A rover's payload goes in through an opening of 272 x 600 mm in its flat deck, and this lid covers it. Measured from the opening's middle, six M4 nuts wait under the deck, 151 mm to each side across the short way, at -270, 0 and 270 mm along the long way. A second lid begins 167 mm from the middle on one side. Past the opening's short edges the box's walls stand 45 mm above the deck, and their rims turn in to 310 mm from the middle. Nobody stands on it, it should match a gold body, and the yearly need is 2.

With no load but its own weight, the lid can be a flat sheet. I cut it by laser from 0.6 mm 5052-H32 and anodise it gold. It weighs 326 x 616 x 0.6 mm x 2.68 g/cm³ = 0.32 kg.

The width of 326 mm puts 12 mm of metal outside the screws and leaves 4 mm to the neighbouring lid. It laps the opening by 27 mm on the long edges, where the screws pull it down, and by 8 mm on the short ones, where it has to go down between the walls' rims and has 2 mm to spare at each end.

The corners are rounded to 12 mm, so they do not catch hands or sleeves. Six 4.5 mm holes leave the M4 screws some play, which a thin lid on a riveted box needs.

The part in OpenSCAD (millimetres):

```openscad
// Hatch.

$fn = 96;

CLEAR_4 = 4.5;
HATCH_T = 0.6;
TRAY_HALF = 140;
TAB_X = TRAY_HALF + 11;
HATCH = [326, 616];
HATCH_R = 12;
HATCH_SCREWS = [-270, 0, 270];
eps = 0.01;

HATCH_BOLTS = [for (s = [-1, 1], y = HATCH_SCREWS) [s * TAB_X, y]];

module rounded_rectangle(size, r) {
    offset(r = r)
        square([size[0] - 2 * r, size[1] - 2 * r], center = true);
}

module drill(places, d, depth) {
    for (p = places)
        translate([p[0], p[1], -eps])
            cylinder(d = d, h = depth + 2 * eps);
}

module hatch() {
    difference() {
        linear_extrude(height = HATCH_T)
            rounded_rectangle(HATCH, HATCH_R);
        drill(HATCH_BOLTS, CLEAR_4, HATCH_T);
    }
}

hatch();
```
